Removable arm of a vacuum head that lifts glass. It carries two suction cups.

- Datum: the head frame's side, where a square socket begins. The socket is 61 mm inside and 170 mm long. An M12 bolt crosses it front to back, 130 mm out.
- Cups stand on the arm's front face, 528 and 970 mm out. Each is held by an M12 bolt from behind.
- A 25 mm sleeve round each cup bolt, fitted from behind, keeps the bolt from crushing the arm.
- Two M6 × 10 bolts screw into one side of the arm, 255 and 375 mm out.
- Load: 1125 kg of glass may hang on six cups after a vacuum failure, so 1.84 kN on each, square to the arm in any direction.
- The cups can float 8 mm to follow the glass.
- One person fits and removes the arm by hand, on wet sites.
- 160 a year.

The arm is a cantilever from the socket's mouth: 1.84 kN × (0.358 + 0.800) m = 2.13 kNm. The load can come from any side, so a square tube suits it, and the socket makes it 60 mm. With a 4 mm wall and rounded corners its modulus is about 14,900 mm³ and the stress 143 MPa, a factor of 2.5 on S355. The tube bends about 4 mm at the outer cup.

Stock tube is sawn to 995 mm and drilled in a jig. It weighs 7 kg, which one person can handle.

Three 12.5 mm holes run front to back, for the socket's bolt and the two cups. At the cups the rear wall is opened to 25.5 mm. The sleeve goes in there, butts on the inside of the front wall and is welded at the back. Two M6 holes are tapped in one side, 250 and 370 mm from the inner end. The welded arm is painted against rust.

CAD program (CadQuery, mm):

```python
"""Long arm. x runs outward from the middle of the head, so the frame's side is at x = 410. y = z = 0 is the tube's axis, and the cups stand on its +y face."""

import cadquery as cq

WELD_GAP = 0.5

ARM = 60
ARM_WALL = 4
LOCK_HOLE = 12.5
FRAME_X = 410
LONG_ARM = (415, 1410)
LONG_CUPS = (938, 1380)
ARM_LOCK = 130
ARM_SCREWS = (250, 370)  # from an arm's inner end
SPACER_D = 25


def bar(span, width, r):
    """A square bar along x with rounded corners."""
    return (
        cq.Workplane("YZ", origin=(span[0], 0, 0))
        .rect(width, width)
        .extrude(span[1] - span[0])
        .edges("|X")
        .fillet(r)
    )


def arm(span, start, cups):
    tube = bar(span, ARM, 6).cut(bar(span, ARM - 2 * ARM_WALL, 6 - ARM_WALL))
    lock_holes = (
        cq.Workplane("XZ")
        .pushPoints([(x, 0) for x in (start + ARM_LOCK, *cups)])
        .circle(LOCK_HOLE / 2)
        .extrude(ARM, both=True)
    )
    spacer_holes = (
        cq.Workplane("XZ")
        .pushPoints([(x, 0) for x in cups])
        .circle((SPACER_D + WELD_GAP) / 2)
        .extrude(ARM)
    )
    screw_holes = (
        cq.Workplane("XY")
        .pushPoints([(span[0] + x, 0) for x in ARM_SCREWS])
        .circle(6 / 2)
        .extrude(ARM)
    )
    return tube.cut(lock_holes).cut(spacer_holes).cut(screw_holes)


result = arm(LONG_ARM, FRAME_X, LONG_CUPS)
```
